- Body of a 0.35 kg indoor robot that like robots climb on; 20 a year.
- Datum: middle of rear axle; x forward, y left, z up, in mm.
- Four gearmotors: shafts along y at x 0 and 100, z 0; faces at y ±31.5; gearbox 12 x 10 x 9, flattened can behind. Clamps below, screws 9 either side of each shaft at y ±27.
- M2 screws steady the front cans from above at (102, ±10).
- Back sheet: screws at (−7, ±18, 33) and (84, ±26, 32.5).
- Circuit board at (24, ±15.4), (63.5, ±28.5); motor cradle at (90, 0), (110, 0). Both seat at z 5.5.
- Battery 80 x 60 x 6 on top, x 1 to 81; lead drops at (85, −18).
- Three switches, 12.8 x 5.8: feet at x 125.2, z −8.5, 9, 26.5; plugs 4.5 x 3.5. A 0.8 card shim fills the right end of each pocket.
- Loads: 7 N on the back, 0.14 N m per motor, 0.44 J nose-first fall.
- Wheel hubs begin at y ±33.7.

The fall decides the material. PA12 bends before it cracks, and powder printing makes seats, posts and pockets in one piece without a tool.

- A 4 mm deck, 124 x 66 mm, lies between battery and motors. Three windows lighten it; one also passes the battery plug.
- The switches sit in an upright plate, 8 x 20 x 45 mm. A neck 20 mm wide and 4 mm thick joins it to the deck and flexes in a fall. It is blended R5 into the deck.
- Each pocket is 2.3 mm deep. A narrower opening, 13.75 x 4.6 mm, runs on through the plate, so a ledge seats the switch and the plug still passes. A 5.5 x 4.2 mm slot in the neck lets the high switch's plug down.
- Motor seats stop 0.3 mm above the shaft line, so the clamps close on the gearbox and not on the seat.
- Posts and bosses are 5.5 mm across, with 1.7 mm pilots for 2 mm thread-forming screws. Hexagonal recesses hold the steady screws' nuts.

The part in build123d (millimetres):

```python
"""Chassis."""

from build123d import *

WHEELBASE = 100
BACKING_T = 0.5
DECK_REAR, DECK_FRONT, DECK_W = -12, 112, 66
DECK_Z, DECK_T, DECK_CORNER = 10.5, 4, 2  # underside above the axles, thickness, corner radius
WINDOWS = [(54, -11.5, 50, 17), (54, 11.5, 50, 17), (11, 0, 16, 28)]  # x, y, length, width; under the battery
WINDOW_CORNER = 3
PLATE_X, PLATE_T, PLATE_W = 119.5, 8, 20
PLATE_BOTTOM, PLATE_TOP, PLATE_EDGE, NECK_FILLET = -13, 32, 0.8, 3
NECK_BLEND, NECK_TOP_FILLET = 5, 2  # into the deck; and into the plate, above the neck
POST_D, POST_TOP, POST_FOOT = 5.5, 33, 1
REAR_POSTS, FRONT_POSTS = ([(x, -y), (x, y)] for x, y in ((-7, 18), (84, 26)))
BOSS_H = 5  # under the deck, for the carrier board and the cradle
BOARD_BOSSES = [(x, side * y) for x, y in ((24, 15.4), (63.5, 28.5)) for side in (-1, 1)]  # rear pair, then front pair
LEAD_HOLE_D = 4
BATTERY_LEAD_HOLE, BATTERY_SLOT_L = (85, -18), 12  # open to a window, which passes the plug
NECK_SLOT_Y, NECK_SLOT_L, NECK_SLOT_W, NECK_SLOT_CORNER = -3, 5.5, 4.2, 1.2  # against the front plate; passes the high switch's plug
STEADY_SCREWS = [(102, -10), (102, 10)]  # run down by finger until they touch the front motors' cans, then locked
LEAD_IN = 0.4
MOTOR_W, MOTOR_H = 12, 10
GEARBOX_L, CAN_L, BRUSH_CAP_L = 9, 13.5, 1.5
SHAFT_L = 10
BUSH_D = 4
MOTOR_FACE = 31.5  # from the robot's middle
SEAT_L, SEAT_W, SEAT_PLAY = 24, 12.5, 0.3
CLAMP_GAP = 0.6
CLAMP_SCREW_X = 9
CRADLE_SCREWS = [(90, 0), (110, 0)]
SWITCH_Z = (-8.5, 9, 26.5)
SWITCH_L = 12.8
SWITCH_T = 5.8
SWITCH_SUNK, SWITCH_PLAY, SWITCH_LEDGE = 2.3, 0.3, 1.5
SHIM_T = 0.8
M2_CLEAR = 2.4
PILOT_D, PILOT_DEPTH = 1.7, 8
NUT_AF, NUT_H, NUT_PLAY = 4, 1.6, 0.1
DECK_TOP = DECK_Z + DECK_T
DOUBLER_Z = POST_TOP - BACKING_T
PLATE_FRONT = PLATE_X + PLATE_T
NECK_SLOT = (PLATE_X - NECK_SLOT_L / 2, NECK_SLOT_Y)
SEAT_Y = (DECK_W - SEAT_W) / 2
CLAMP_SCREW_Y = MOTOR_FACE - GEARBOX_L / 2
MOTOR_L = GEARBOX_L + CAN_L + BRUSH_CAP_L
CARRIER_Z = DECK_Z - BOSS_H
CORNERS = {"rear right": (0, -1), "rear left": (0, 1), "front right": (WHEELBASE, -1), "front left": (WHEELBASE, 1)}
CLAMP_SCREWS = [(x + dx, side * CLAMP_SCREW_Y) for x, side in CORNERS.values() for dx in (-CLAMP_SCREW_X, CLAMP_SCREW_X)]
UP = (Align.CENTER, Align.CENTER, Align.MIN)
DOWN = (Align.CENTER, Align.CENTER, Align.MAX)


def from_below(x, y, z):
    return Location((x, y, z), (180, 0, 0))


def motor_place(x, side):
    """A gearmotor's face, with the shaft outward."""
    return Location((x, side * MOTOR_FACE, 0), (-90 * side, 0, 0))


def can_section(play=0):
    with BuildSketch() as section:
        Circle((MOTOR_W + play) / 2)
        Rectangle(2 * MOTOR_W, MOTOR_H, mode=Mode.INTERSECT)
    return section.sketch


def motor_room():
    """What seat and clamp leave free. They grip the gearbox over its flats; a lip and the corners behind it hold it endwise."""
    with BuildPart() as room:
        with Locations((0, 0, -GEARBOX_L / 2)):
            Box(MOTOR_W + SEAT_PLAY, MOTOR_H, GEARBOX_L + SEAT_PLAY)
        extrude(can_section(2 * SEAT_PLAY), amount=-MOTOR_L)
        Cylinder(BUSH_D / 2 + 2 * SEAT_PLAY, SHAFT_L, align=UP)
    return room.part


def pilot():
    """For a thread-forming screw, along -z."""
    with BuildPart() as hole:
        Cylinder(PILOT_D / 2, PILOT_DEPTH, align=DOWN)
        Cone(PILOT_D / 2, PILOT_D / 2 + LEAD_IN, LEAD_IN, align=DOWN)
    return hole.part


def nut_section(play=0):
    """Corners along x."""
    with BuildSketch() as section:
        RegularPolygon((NUT_AF + play) / 2, 6, major_radius=False)
    return section.sketch


pocket_w, pocket_h = SWITCH_L + SHIM_T + SWITCH_PLAY / 2, SWITCH_T + SWITCH_PLAY
pocket_y = (SWITCH_PLAY / 2 - SHIM_T) / 2
with BuildPart() as chassis:
    with BuildSketch(Plane.XZ) as nose:  # neck and front plate
        with Locations((DECK_FRONT - DECK_T, DECK_Z)):
            Rectangle(PLATE_FRONT - DECK_FRONT + DECK_T, DECK_T, align=Align.MIN)
        with Locations((PLATE_X, PLATE_BOTTOM)):
            Rectangle(PLATE_T, PLATE_TOP - PLATE_BOTTOM, align=Align.MIN)
        for z, radius in ((DECK_Z, NECK_FILLET), (DECK_TOP, NECK_TOP_FILLET)):
            fillet(nose.vertices().sort_by_distance((PLATE_X, z))[0], radius)
        fillet(nose.vertices().group_by(Axis.Y)[0] + nose.vertices().group_by(Axis.Y)[-1], PLATE_EDGE)
    extrude(amount=PLATE_W / 2, both=True)
    with BuildSketch(Plane.XY.offset(DECK_Z)) as deck:
        with Locations(((DECK_REAR + DECK_FRONT) / 2, 0)):
            RectangleRounded(DECK_FRONT - DECK_REAR, DECK_W, DECK_CORNER)
        with Locations((DECK_FRONT, 0)):
            Rectangle(PLATE_X - DECK_FRONT, PLATE_W, align=(Align.MIN, Align.CENTER))
        fillet(deck.vertices().sort_by_distance((DECK_FRONT, 0))[:4].group_by(Axis.X)[0], NECK_BLEND)
        for x, y, length, width in WINDOWS:
            with Locations((x, y)):
                RectangleRounded(length, width, WINDOW_CORNER, mode=Mode.SUBTRACT)
    extrude(amount=DECK_T)
    with BuildSketch(Plane.XY.offset(DECK_Z)):  # motor seats
        with Locations(*[(x, side * SEAT_Y) for x, side in CORNERS.values()]):
            RectangleRounded(SEAT_L, SEAT_W, DECK_CORNER)
    extrude(amount=CLAMP_GAP / 2 - DECK_Z)
    with Locations(*[motor_place(x, side) for x, side in CORNERS.values()]):
        add(motor_room(), mode=Mode.SUBTRACT)
    for posts, top in ((REAR_POSTS, POST_TOP), (FRONT_POSTS, DOUBLER_Z)):
        with Locations(*[(x, y, DECK_TOP) for x, y in posts]):
            Cylinder(POST_D / 2, top - DECK_TOP, align=UP)
        fillet(chassis.edges(Select.LAST).filter_by(GeomType.CIRCLE).group_by(Axis.Z)[0], POST_FOOT)
        with Locations(*[(x, y, top) for x, y in posts]):
            add(pilot(), mode=Mode.SUBTRACT)
    with Locations(*[(x, y, DECK_Z) for x, y in BOARD_BOSSES + CRADLE_SCREWS]):
        Cylinder(POST_D / 2, BOSS_H, align=DOWN)
    with BuildSketch(Plane.YZ.offset(PLATE_FRONT)):  # switch pockets
        with Locations(*[(pocket_y, z) for z in SWITCH_Z]):
            Rectangle(pocket_w, pocket_h)
    extrude(amount=-SWITCH_SUNK, mode=Mode.SUBTRACT)
    with BuildSketch(Plane.YZ.offset(PLATE_FRONT)):  # on through the plate, under a ledge that seats the switch
        with Locations(*[(pocket_y, z - SWITCH_LEDGE / 2) for z in SWITCH_Z]):
            Rectangle(pocket_w, pocket_h - SWITCH_LEDGE)
    extrude(amount=-PLATE_T - NECK_FILLET, mode=Mode.SUBTRACT)
    with BuildSketch(Plane.XY.offset(DECK_Z)):  # ways for the leads
        with Locations(NECK_SLOT):
            RectangleRounded(NECK_SLOT_L, NECK_SLOT_W, NECK_SLOT_CORNER)
        with Locations(Vector(BATTERY_LEAD_HOLE) - Vector((BATTERY_SLOT_L - LEAD_HOLE_D) / 2, 0)):
            SlotOverall(BATTERY_SLOT_L, LEAD_HOLE_D)
    extrude(amount=DECK_T + NECK_TOP_FILLET, mode=Mode.SUBTRACT)
    for screws, z in ((BOARD_BOSSES + CRADLE_SCREWS, CARRIER_Z), (CLAMP_SCREWS, CLAMP_GAP / 2)):
        with Locations(*[from_below(x, y, z) for x, y in screws]):
            add(pilot(), mode=Mode.SUBTRACT)
    with BuildSketch(Plane.XY.offset(DECK_Z)):  # the steady screws' nuts
        with Locations(*STEADY_SCREWS):
            add(nut_section(NUT_PLAY))
    extrude(amount=NUT_H, mode=Mode.SUBTRACT)
    with Locations(*[(x, y, DECK_TOP) for x, y in STEADY_SCREWS]):
        Hole(M2_CLEAR / 2, DECK_T)

result = chassis.part
```
